Two threaded seats are needed on each radiator of an oil-filled transformer: one on top of the upper header for the vent plug, one under the lower header for the drain plug. That makes 2,000 a year.

Measure from the header's outer surface. The header is S355 pipe, 88.9 × 5, with a radial hole of 25 mm. Nothing may stand into its bore, where it would trap air or oil. No chip may be cut once the header is closed.

The brass plug has a G1/2 thread and reaches 20 mm below its head, a hexagon 32 across flats and 8 high. The head must stop metal to metal. Under it, a 2 mm collar of 20.955 carries an FKM O-ring, 20.5 × 3, to be squeezed by 20 to 25%.

Below, the plug's head must stay within 70 mm of the pipe to clear the ground, and a lifting lug begins 37 mm from the hole's axis. Oil reaches 105 °C; the leak test is 2 bar. It stands outdoors.

Since no chip may be cut in the closed header, the thread has to be finished first and then survive the welding. I turn and tap the socket from S235 bar in one chucking, which keeps thread and seat true to each other. S235 also welds well to the pipe.

The socket stands 39 mm off the pipe. Its thread ends 24 mm below the seat, 15 mm from the pipe. A neck of 28 mm at the foot narrows the path for heat. The thread also runs 4 mm past the plug's tip, so the head stops before the plug can bottom.

A spigot of 24.8 centres the socket in the 25 mm hole. It is 4.5 mm long in a 5 mm wall, so it ends short of the bore.

The O-ring lies in a recess 28.6 wide and 2.3 deep, which squeezes its cord by (3 − 2.3) / 3 = 23%. The body is 35 in diameter, leaving 3.2 mm of steel round the recess; the head stops on it and covers 1.7 mm of it at the flats.

The model, in FreeCAD:

```python
"""Socket. The plug's head stops on z = 0. The spigot ends within the header's wall, and traps no air or oil."""

import FreeCAD as App
import Part
from FreeCAD import Vector

THREAD_D = 20.955
SOCKET_D, SOCKET_H, SOCKET_BORE, TAPPED = 35, 39, 19.15, 24
NECK_D, NECK_L = 28, 13  # stands on the header, and keeps the weld away from the thread
SPIGOT_D = 24.8
SPIGOT_L = 4.5
GLAND_D, GLAND_DEPTH = 28.6, 2.3  # the ring's recess: it is squeezed by 23% when the plug's head meets the socket
SOCKET_L = SOCKET_H + SPIGOT_L

gland, major, bore, spigot, neck, body = (d / 2 for d in (GLAND_D, THREAD_D, SOCKET_BORE, SPIGOT_D, NECK_D, SOCKET_D))
points = [(gland, 0), (gland, -GLAND_DEPTH), (major, -GLAND_DEPTH), (major, -TAPPED), (bore, -TAPPED),
          (bore, -SOCKET_L), (spigot, -SOCKET_L), (spigot, -SOCKET_H), (neck, -SOCKET_H),
          (neck, NECK_L - SOCKET_H), (body, NECK_L - SOCKET_H), (body, 0), (gland, 0)]
profile = Part.Face(Part.makePolygon([Vector(r, 0, z) for r, z in points]))
socket = profile.revolve(Vector(0, 0, 0), Vector(0, 0, 1), 360)

result = socket
Part.show(result)
```
